Forty crushers a year each need the swinging body that drives a 980 x 700 mm toothed plate at rock with 600 kN, 20,000 times an hour, in dust and rain. From its bearing axis, with forward square to the plate, two 320 x 112 mm bearings start 350 mm off the middle, enter endways on their shaft and take 390 mm covers; the plate's back lies 183 mm forward, its 15-degree dovetail foot 895 mm down, with a bolted wedge and guard above; a toggle, its round end 7 mm behind and 751 mm down, pushes with 580 kN at 40 degrees below forward through a pad 90 mm high; return rods pull on 20 mm pins 71 mm behind, 822 mm down, 270 mm off the middle. In a chamber 1000 mm wide, its foot must swing back between guides 890 mm apart when the toggle breaks.

At 20,000 loads an hour, weld toes would be the first places to crack. The jaw is therefore one steel casting, stress-relieved and then machined. Forty a year repay a wooden pattern and core boxes, which serve year after year; a foam pattern would be burnt with every casting.

The 390 mm barrel leaves 35 mm of steel round the bearings. Between their seats it opens to 326 mm, so the first bearing can cross it, and a 15-degree cone leads it into the far seat.

Below the barrel the jaw is a box, with a 60 mm face wall, a 46 mm back wall and 40 mm ribs between four cells. A 98 x 290 mm window in the back of each cell lets the core's sand out.

The face wall is 986 mm wide, 7 mm clear of the chamber on each side. Behind it the body narrows to 880 mm, and so passes the guides with 5 mm a side.

The pad's slot is cut square to the toggle, so the thrust presses the pad onto its floor. A 40 mm tongue on the bed stops the plate creeping sideways.

CAD program (CadQuery, mm):

```python
"""Swing jaw."""

from math import cos, radians, sin, tan
import cadquery as cq

SHAFT_Z = 850
THROW, THROW_ANGLE = 12, 185  # the eccentric's offset, and where it points at rest
NIP = 22  # lean of the swing jaw
TOGGLE_LENGTH, TOGGLE_SLOPE = 340, 18  # between the centres of its round ends
TOGGLE_REAR = cq.Vector(0, -60, 255)
ROD_X = 270
ROD_EYE = cq.Vector(0, 230, 60)
EDGE_R = 7
RIB_R = 5
ROOT_R = 12
COVE_R = 24
PROUD, SPOT = 8, 2  # a machined pad stands so far over the cast face, and a nut's seat lies so far under it
COVER_BOLTS, COVER_CIRCLE, COVER_TAP = 6, 178, 30
NIPPLE_D = 10
NIPPLE_SPOT = 26
NIPPLE_SINK = 4
NIPPLE_TAP = 8
GREASE_WAY = 6
BEARING_OD = 320
DISC_X = 327
JAW_BEARING_X = 350
JAW_BEARING_W = 112
JAW_HALF = 493
BARREL_R = 195
BARREL_CORE, BARREL_CORE_HALF, BARREL_CONE = 326, 290, 15  # the room between the seats; its cones lead a bearing in from inside
BARREL_LEAD = (320.6, 8)  # the wider mouth that leads a bearing in from outside
BACK_AT, BACK_SLOPE, BACK_END = (-118, -220), 11, -620  # the back, where the wedge bolts leave it
BACK_HALF = 440  # behind its face wall the body passes between the guides, so that it swings clear of tramp iron when the toggle breaks
BED_Y, HEAD_Y, HEAD_TOP = 183, 210, 142
TONGUE = (40, 300, 10)  # keeps the moving plate from creeping sideways
LIP_Y, LIP_Z = 230, (-115, -80)  # the wedge's abutment
TOE_Y, TOE_Z, TOE_BACK = 223, -925, 160
JAW_FACE_WALL, JAW_BACK_WALL, CELL_WIDTH, CELL_END = 60, 46, 192, -730  # cored cells
CELL_ROOF = 35  # the cells end so far under the wedge bolts, whose holes run in solid metal
CELLS, CELL_PITCH, JAW_WINDOW, JAW_WINDOW_START = 4, 232, (98, 290), 78
JAW_EYE_ANGLE, JAW_EYE_Z, JAW_EYE_R, JAW_EYE_HOLE, JAW_EYE_THICK = -8, 226, 65, 54, 36
JAW_NIPPLE_X, JAW_NIPPLE_ANGLE = 478, 112  # midway between two bolts of the cover
FEED_WAY, FEED_SLOPE, FEED_OVERRUN, FEED_POINT = 6.8, 10, 4, 2  # a slanting passage takes the grease from the nipple to the bearing's groove
PLUG_D = 8
PLUG_TAP = 11
HEEL, CLEVIS_R, CLEVIS_GAP, CLEVIS_WIDTH = 70, 24, 31, 75
WEDGE_BOLT_XS = (-400, -150, 150, 400)
WEDGE_HOLE = 24
WEDGE_HOLE_DEPTH = 330
GUARD_TAP = 32
GUARD_SCREWS = [(x, z) for x in (-300, 0, 300) for z in (-40, 105)]
PLATE_LENGTH = 700
PLATE_FOOT = -895
DOVETAIL = 15
PAD_HALF = 432
PAD_HEIGHT = 90
PAD_FACE = 8
PAD_BACK = 45
PAD_TAP = 30
KEEPER_HOLE_X = 411
KEEPER_PITCH = 62
PAD_SLOT = (2 * PAD_HALF + 24, PAD_HEIGHT + 0.5, 11)
ROD_D = 20
COVER_BOLT_D = 12
WEDGE_BOLT_D = 20
GUARD_SCREW_D = 16
PAD_BOLT_D = 12
SPOT_FACE = {20: 40, 24: 48, 36: 71}
SIDES = (1, -1)
X, Y, Z = cq.Vector(1, 0, 0), cq.Vector(0, 1, 0), cq.Vector(0, 0, 1)


def heading(angle):
    """The direction in the side view at an angle from +y toward +z."""
    return cq.Vector(0, cos(radians(angle)), sin(radians(angle)))


def facing(origin, z_dir, x_dir=None):
    """A place with its z along z_dir."""
    if x_dir is None:
        x_dir = Y if abs(z_dir.x) > 0.5 else X
    return cq.Location(cq.Plane(origin, x_dir, z_dir))


def pos(x, y, z):
    """A shift without a turn."""
    return cq.Location((x, y, z))


AXIS = Z * SHAFT_Z
ECCENTRIC = AXIS + heading(THROW_ANGLE) * THROW
TOGGLE_FRONT = TOGGLE_REAR + heading(-TOGGLE_SLOPE) * TOGGLE_LENGTH
JAW = cq.Location(ECCENTRIC) * cq.Location((0, 0, 0), (1, 0, 0), NIP)
JAW_PAD = JAW.inverse * facing(TOGGLE_FRONT, heading(-TOGGLE_SLOPE) * -1)  # in the jaw's frame; z looks along the toggle
CLEVIS = cq.Vector(*(JAW.inverse * cq.Location(ROD_EYE)).toTuple()[0])
JAW_BACK = facing((0, *BACK_AT), heading(BACK_SLOPE) * -1)  # z looks out of the back, y up it
COVER_ANGLES = [360 / COVER_BOLTS * (k + 0.5) for k in range(COVER_BOLTS)]
KEEPER_HOLES = [(a * KEEPER_HOLE_X, b * KEEPER_PITCH / 2) for a in SIDES for b in SIDES]


def on_shaft(side, x, centre, angle=THROW_ANGLE):
    """A place on the shaft line, x from the middle, with z looking outward."""
    return facing(centre + X * (side * x), X * side, heading(angle))


def radial(x, angle, radius):
    """A place on a barrel about x, with z looking outward."""
    return facing(X * x + heading(angle) * radius, heading(angle))


def side_view(place, y, z):
    """A point of a place, as the side view sees it."""
    point = (place * pos(0, y, z)).toTuple()[0]
    return point[1], point[2]


def jaw_back(z, inward=0):
    return BACK_AT[0] + (BACK_AT[1] - z) * tan(radians(BACK_SLOPE)) + inward, z


BARREL_ENDS = [on_shaft(s, JAW_HALF, cq.Vector(0, 0, 0)) for s in SIDES]
BARREL_HOLES = [on_shaft(s, JAW_HALF, heading(JAW_NIPPLE_ANGLE + a) * COVER_CIRCLE) for s in SIDES for a in COVER_ANGLES]
JAW_PORTS = [radial(s * JAW_NIPPLE_X, JAW_NIPPLE_ANGLE, BARREL_R - NIPPLE_SINK) for s in SIDES]
FEED_LENGTH = (JAW_HALF - JAW_BEARING_X - JAW_BEARING_W / 2) / cos(radians(FEED_SLOPE))  # from the barrel's end to the middle of the bearing's groove
FEED_HOLES = [
    on_shaft(s, JAW_HALF, cq.Vector(0, 0, 0), JAW_NIPPLE_ANGLE)
    * pos(BEARING_OD / 2 + FEED_LENGTH * sin(radians(FEED_SLOPE)), 0, 0)
    * cq.Location((0, 0, 0), (0, 1, 0), FEED_SLOPE)
    for s in SIDES
]
JAW_PORT_DEPTH = 19  # ends in the slanting passage
WEDGE_HOLES = [JAW_BACK * pos(x, 0, -SPOT) for x in WEDGE_BOLT_XS]
GUARD_HOLES = [facing((x, HEAD_Y, z), Y) for x, z in GUARD_SCREWS]
JAW_PAD_HOLES = [JAW_PAD * pos(x, y, -PAD_BACK) for x, y in KEEPER_HOLES]
CLEVIS_HOLES = [on_shaft(s, ROD_X + CLEVIS_WIDTH / 2, CLEVIS) for s in SIDES]


def prism(outline, xs, radius=0):
    """An outline of the side view, drawn out between two values of x."""
    bar = cq.Workplane("YZ", origin=(min(xs), 0, 0)).polyline(outline).close().extrude(max(xs) - min(xs))
    return bar.edges().fillet(radius) if radius else bar


def turned(outline):
    """An outline of (radius, z), revolved about z."""
    return cq.Workplane("XZ").polyline(outline).close().revolve(360, (0, 0, 0), (0, 1, 0))


def placed(tool, places):
    """Copies of a tool, one at each place."""
    return cq.Workplane().newObject([tool.val().moved(place) for place in places])


def drilled(mouths, d, depth):
    """What a drill takes away under each mouth."""
    return placed(cq.Workplane().circle(d / 2).extrude(-depth), mouths)


def spot_faced(seats, d, height=ROOT_R):
    """What a spot-facing cutter takes away over each seat."""
    return drilled([seat * pos(0, 0, height) for seat in seats], d, height)


def lifting_eye(height, radius, hole, thick):
    """A cast arch along the barrel, its hole at a height over the origin."""
    foot = height - radius
    return (
        cq.Workplane("XZ", origin=(0, thick / 2, 0))
        .moveTo(radius, height)
        .threePointArc((0, height + radius), (-radius, height))
        .lineTo(-radius, foot)
        .lineTo(radius, foot)
        .close()
        .moveTo(0, height)
        .circle(hole / 2)
        .extrude(thick)
        .faces("<Y or >Y")
        .edges("not <Z")
        .fillet(0.4 * thick)
    )


def toe():
    """Root and tip of the dovetail that the moving plate stands in."""
    return (BED_Y, PLATE_FOOT), (TOE_Y, PLATE_FOOT + (TOE_Y - BED_Y) * tan(radians(DOVETAIL)))


def jaw_pad_slot():
    half = PAD_SLOT[1] / 2
    return [side_view(JAW_PAD, y, z) for y, z in ((half, 0), (half, -PAD_BACK), (-half, -PAD_BACK), (-half, 0))]


def jaw_casting():
    """The swing jaw before it is bored, slotted and drilled."""
    heel = [side_view(JAW_PAD, y, -z) for y, z in ((PAD_HEIGHT / 2 + PROUD, PAD_FACE), (-HEEL, PAD_FACE), (-HEEL, HEEL))]
    outline = [(0, HEAD_TOP), jaw_back(LIP_Z[1]), jaw_back(BACK_END), *heel, (TOE_BACK, TOE_Z), (TOE_Y, TOE_Z), *toe()[::-1],
               (BED_Y, LIP_Z[0]), (LIP_Y, LIP_Z[0]), (LIP_Y, LIP_Z[1]), (HEAD_Y, LIP_Z[1]), (HEAD_Y, HEAD_TOP)]
    front, (rear, roof) = BED_Y - JAW_FACE_WALL, jaw_back(side_view(JAW_BACK, -CELL_ROOF, -JAW_BACK_WALL)[1], JAW_BACK_WALL)
    cone = [(BARREL_CORE / 2, BARREL_CORE_HALF), (BARREL_CORE / 2 - (DISC_X - BARREL_CORE_HALF) * tan(radians(BARREL_CONE)), DISC_X), (0, DISC_X)]
    roof_front, roof_rear = [(y, roof + (y - rear) * tan(radians(BACK_SLOPE))) for y in (front, -BARREL_R)]
    flank = [roof_front, roof_rear, (-BARREL_R, TOE_Z - COVE_R), (front, TOE_Z - COVE_R)]
    rib = CELL_PITCH - CELL_WIDTH

    # Barrel and box body, narrowed behind the face wall, with a cored cell behind each window
    barrel = cq.Workplane("YZ", origin=(-JAW_HALF, 0, 0)).circle(BARREL_R).extrude(2 * JAW_HALF)
    jaw = prism(outline, (-JAW_HALF, JAW_HALF)).union(barrel)
    corners = ((BARREL_R / 2, HEAD_TOP), BACK_AT, jaw_back(BACK_END), heel[-1], (TOE_BACK, TOE_Z))
    jaw = jaw.newObject(
        [jaw.edges(cq.selectors.NearestToPointSelector((0, y, z))).val() for y, z in corners]
    ).fillet(2 * ROOT_R)

    eye = lifting_eye(JAW_EYE_Z, JAW_EYE_R, JAW_EYE_HOLE, JAW_EYE_THICK)
    jaw = jaw.union(eye.rotate((0, 0, 0), (1, 0, 0), JAW_EYE_ANGLE))
    # the seam between the eye and the barrel
    jaw = jaw.edges(cq.selectors.BoxSelector((-80, 0, 180), (80, 60, 200))).fillet(EDGE_R)

    for s in SIDES:
        jaw = jaw.cut(prism(flank, (s * BACK_HALF, s * (JAW_HALF + COVE_R)), ROOT_R))

    cell_section = [(rear, roof), jaw_back(BACK_END, JAW_BACK_WALL), (front, CELL_END), roof_front]
    cell_limit = BACK_HALF - rib
    for k in range(CELLS):
        x = (k - (CELLS - 1) / 2) * CELL_PITCH
        cell = prism(cell_section, (max(x - CELL_WIDTH / 2, -cell_limit), min(x + CELL_WIDTH / 2, cell_limit)))
        jaw = jaw.cut(cell.edges("|X").fillet(2 * ROOT_R).edges("not |X").fillet(ROOT_R))

    windows = (
        cq.Workplane()
        .center(0, -JAW_WINDOW_START - JAW_WINDOW[1] / 2)
        .rarray(CELL_PITCH, 1, CELLS, 1)
        .rect(*JAW_WINDOW)
        .extrude(-JAW_BACK_WALL - ROOT_R)
        .edges("|Z")
        .fillet(30)
    )
    jaw = jaw.cut(placed(windows, [JAW_BACK]))
    back_point = cq.Vertex.makeVertex(0, *BACK_AT)
    back = min(jaw.faces().vals(), key=lambda face: face.distance(back_point))
    jaw = jaw.newObject([e for window in back.innerWires() for e in window.Edges()]).fillet(RIB_R)

    core = turned([(r, -z) for r, z in reversed(cone)] + cone)
    jaw = jaw.cut(placed(core, [facing((0, 0, 0), X)]))
    width, length, height = TONGUE
    tongue = cq.Workplane().box(width, height, length, centered=(True, False, True))
    jaw = jaw.union(tongue.translate((0, BED_Y, PLATE_FOOT + PLATE_LENGTH / 2)))

    # Lugs for the tension rods' clevises
    rim = [CLEVIS + heading(angle) * CLEVIS_R for angle in (130, -80)]
    arm = [(p.y, p.z) for p in rim] + [side_view(JAW_PAD, 10 - HEEL, -HEEL), side_view(JAW_PAD, 10 - HEEL, -PAD_FACE)]
    for s in SIDES:
        start = s * ROD_X - CLEVIS_WIDTH / 2
        boss = cq.Workplane("YZ", origin=(start, 0, 0)).center(CLEVIS.y, CLEVIS.z).circle(CLEVIS_R).extrude(CLEVIS_WIDTH)
        jaw = jaw.union(prism(arm, (start, start + CLEVIS_WIDTH)).union(boss))
    return jaw


def clevis_slot():
    """Section of the slot that opens each lug to a clevis."""
    return [side_view(JAW_PAD, y, z) for y, z in ((-HEEL, -HEEL), (-HEEL, -PAD_FACE), (-PAD_HEIGHT / 2, -PAD_FACE), (-PAD_HEIGHT / 2, HEEL), (-2 * HEEL, HEEL), (-2 * HEEL, -HEEL))]


feed_end = -FEED_LENGTH - FEED_OVERRUN
feed_way = turned([(0, 0), (FEED_WAY / 2, 0), (FEED_WAY / 2, feed_end), (0, feed_end - FEED_POINT)])

# Bearing seats (ISO 15, 320 H7), cover bolts and grease ports
jaw = (
    jaw_casting()
    .cut(drilled(BARREL_ENDS, BEARING_OD, JAW_HALF))
    .cut(drilled(BARREL_ENDS, *BARREL_LEAD))
    .cut(drilled(BARREL_HOLES, COVER_BOLT_D, COVER_TAP))
    .cut(spot_faced(JAW_PORTS, NIPPLE_SPOT))
    # M10 x 1 thread (DIN 71412) and passage under a nipple's seat
    .cut(drilled(JAW_PORTS, NIPPLE_D, NIPPLE_TAP))
    .cut(drilled(JAW_PORTS, GREASE_WAY, JAW_PORT_DEPTH))
    .cut(placed(feed_way, FEED_HOLES))
    .cut(drilled([mouth * pos(0, 0, SPOT) for mouth in FEED_HOLES], PLUG_D, SPOT + PLUG_TAP))
)

# Wedge bolts, guard, toggle pad and clevises
jaw = (
    jaw.cut(drilled(WEDGE_HOLES, WEDGE_HOLE, WEDGE_HOLE_DEPTH))
    .cut(spot_faced(WEDGE_HOLES, SPOT_FACE[WEDGE_BOLT_D], SPOT))
    .cut(prism(jaw_pad_slot(), (-JAW_HALF, JAW_HALF)))
)
for s in SIDES:
    jaw = jaw.cut(prism(clevis_slot(), (s * ROD_X - CLEVIS_GAP / 2, s * ROD_X + CLEVIS_GAP / 2)))
jaw = (
    jaw.cut(drilled(GUARD_HOLES, GUARD_SCREW_D, GUARD_TAP))
    .cut(drilled(JAW_PAD_HOLES, PAD_BOLT_D, PAD_TAP))
    .cut(drilled(CLEVIS_HOLES, ROD_D, CLEVIS_WIDTH))
)

result = jaw
```
